On a worn device, cables run along a waist belt and a torso band. Small keepers hold them there.
- The webbing is 50 mm wide and 3 mm thick. The keeper is threaded on from a free end and must not come off sideways.
- The cable runs parallel to the webbing, just below its lower edge. It is 6 mm thick on the belt and 5 mm on the band; one keeper serves both.
- The cable must go in and out by hand, without tools and without unplugging its ends.
- It is worn against clothing, so no sharp corners.
- Load: light tugs on the cable.
- 80 a year.

One closed loop with an open eye below it does both jobs. The loop's slot is 53 x 3 mm: close on the webbing's thickness, with 3 mm to spare in its width. The walls beside it are 3.5 mm.

The eye has a 7 mm bore, so either cable lies loosely. Its mouth is 4.4 mm, so the 5 mm cable is gripped by 0.6 mm, and still by 0.3 mm if the sintered mouth comes out 0.3 mm too wide. A 4.8 mm mouth would grip it by only 0.2 mm, which that error would use up, so a light tug might free it. The 6 mm cable has to spread the narrower mouth by 1.6 mm instead of 1.2 mm. The eye's wall is therefore 1.5 mm: it springs open about three times as far as a 2.5 mm wall under the same force, so this cable still goes in by hand. That asks for a tough plastic, and PA12 sintered from powder bends without splitting along layers. Powder also needs no supports in slot or eye.

The whole outline is one profile, 8 mm long along the webbing. The loop's outer corners are rounded. Left as they are cut, the eye's two lips would end in corners of about 64 degrees and the edges of both end faces would be square, and they would catch on clothing. So the lips are rounded by 0.6 mm, like the notches where the eye meets the loop, and the edges by 0.5 mm. At 80 a year no mould pays.

The model, in CadQuery:

```python
"""Belt keeper. A loop on the webbing, with an open eye below it into which the cable clips. y points up, z along the webbing."""

import cadquery as cq

HARNESS_D = 6
BELT_T = 3
BELT_W = 50
KEEPER = (10, 66, 8)
KEEPER_EYE = (0, -KEEPER[1] / 2 - HARNESS_D / 2)
EYE_MOUTH, EYE_WALL = 4.4, 1.5  # the mouth holds a 5 mm cable too; the thin wall lets the 6 mm one in by hand
LIP_ROUND, EDGE_ROUND = 0.6, 0.5  # the lips' radius is the larger, so that the edges' rounding can run round them


def keeper_outline():
    return (
        cq.Sketch()
        .rect(KEEPER[0], KEEPER[1])
        .vertices()
        .fillet(3)
        .reset()
        .push([KEEPER_EYE])
        .circle(HARNESS_D / 2 + 0.5 + EYE_WALL)
        .circle(HARNESS_D / 2 + 0.5, mode="s")
        .reset()
        .push([(KEEPER_EYE[0], KEEPER_EYE[1] - HARNESS_D)])
        .rect(EYE_MOUTH, 2 * HARNESS_D, mode="s")
        .reset()
        .clean()
        # the corners of the two lips, and the notches where the eye meets the loop
        .vertices()
        .filter(lambda v: abs(abs(v.X) - EYE_MOUTH / 2) < 0.01 or abs(v.Y + KEEPER[1] / 2) < 1)
        .fillet(LIP_ROUND)
        .reset()
    )


belt_slot = cq.Workplane("XY").box(BELT_T, BELT_W + 3, KEEPER[2]).edges("|Z").fillet(1)

keeper = (
    cq.Workplane("XY")
    .workplane(offset=-KEEPER[2] / 2)
    .placeSketch(keeper_outline())
    .extrude(KEEPER[2])
    .cut(belt_slot)
    .faces("|Z")
    .edges()
    .fillet(EDGE_ROUND)  # the edges of both end faces
)

result = keeper
```
